Between a humanoid's neck and each shoulder there is an open gap over the chest cover, and this light guard is to bridge it, keeping hands and cables out while air can still rise past. It stands on the top edge of a 12 mm side plate, with two M4 threads 32 mm apart along that edge; from the plate's middle, the neck opening begins 37 mm inboard and a moving shoulder guard 93 mm outboard, the chest cover's top is 23 mm above the edge, and the cover's opening for the foot is 54 mm long. A second guard rolls with the arm: when the arm is raised more than 73° sideways and swung about 43° forward, that guard's front corner comes in to 88 mm outboard, where it stands 46 mm above the edge; 64 mm outboard it reaches 30 mm at most. It takes only knocks, and six are wanted each year.

The guard is a curved lattice on a foot, which would need a costly mould for six pieces a year. PA12 powder printing makes it in one piece without supports, and it is then filled, sanded and painted.

The band runs from 28 mm inboard to 64 mm outboard, 29 mm short of the upper shoulder guard. It widens from 72 to 104 mm and is 6 to 9 mm thick. Its underside starts 28 mm above the plate, so it clears the cover by 5 mm. Five triangular windows with ribs about 7 mm wide let air through and keep the band stiff.

The band stops there to let the raised arm pass. If it ran on to 88 mm outboard, its underside would end 36 mm above the plate, and the corner of the guard that rolls with the arm rises to 46 mm there, so it would strike the band by 10 mm. With its end raised by 16 mm the band would clear that corner, but the upper arm, swung 150° forward and leaning 10° inward, would strike it by about 4 mm. At 64 mm outboard the underside is 35 mm above the plate, which clears the rolling guard by 5 mm and the upper arm by over 10 mm.

The band therefore doesn't bridge the whole gap: the 29 mm left open to the upper shoulder guard can let a hand or a cable in, which misses the brief. Nobody may reach in or let a cable hang there while the arms are live, and the lead engineer must decide whether that rule is enough.

The foot is 50 × 16 mm, which leaves 2 mm at each end of the cover's opening. Both M4 screws are reached from above through 8.5 mm wells, and clamp 4 mm of nylon.

The model, in CadQuery:

```python
"""Collar. Open guard from the neck to the shoulder; it stands on the side plate, with y outward."""

import cadquery as cq

CLEAR = {2.5: 2.9, 3: 3.4, 4: 4.5, 5: 5.5, 6: 6.6, 8: 9}
COVER_GRIP = 4
COLLAR_W, COLLAR_SCREWS = 104, (-16, 16)

half = COLLAR_W / 2
collar = (
    cq.Workplane("YZ", origin=(-half, 0, 0))
    .polyline([(-28, 28), (40, 34), (64, 35), (64, 43), (40, 43), (-28, 34)])  # ends where the raised arm and its guard clear it
    .close()
    .extrude(COLLAR_W)
)
for y, z, radius in ((64, 43, 2), (40, 43, 60), (-28, 34, 2)):
    collar = collar.edges(cq.selectors.NearestToPointSelector((0, y, z))).fillet(radius)

plan = (
    cq.Workplane("XY")
    .polyline([(half - 16, -28), (half, 30), (half, 64), (-half, 64), (-half, 30), (16 - half, -28)])
    .close()
    .extrude(60)
    .edges("|Z").edges(">>Y[1]").fillet(20)
    .edges("|Z and <Y").fillet(8)
    .edges("|Z and >Y").fillet(6)
)
collar = collar.intersect(plan)

# The opening that ribs along the sides of a convex field leave.
rib, radius = 7, 2
window = (
    cq.Workplane("XY")
    .polyline([(-16, 24), (0, -24), (16, 24)])
    .close()
    .offset2D(-rib / 2)
    .extrude(60)
    .edges("|Z").fillet(radius)
)
for k in range(-2, 3):
    collar = collar.cut(window.rotate((0, 0, 0), (0, 0, 1), 180 * k).translate((16 * k, 36, 0)))

foot = cq.Workplane("XY").rect(50, 16).extrude(33).edges("|Z").fillet(4)
collar = collar.union(foot)

screws = [(x, 0) for x in COLLAR_SCREWS]
collar = collar.cut(cq.Workplane("XY").pushPoints(screws).circle(CLEAR[4] / 2).extrude(10))
collar = collar.cut(
    cq.Workplane("XY").workplane(offset=COVER_GRIP).pushPoints(screws).circle(8.5 / 2).extrude(50)
)

result = collar
```
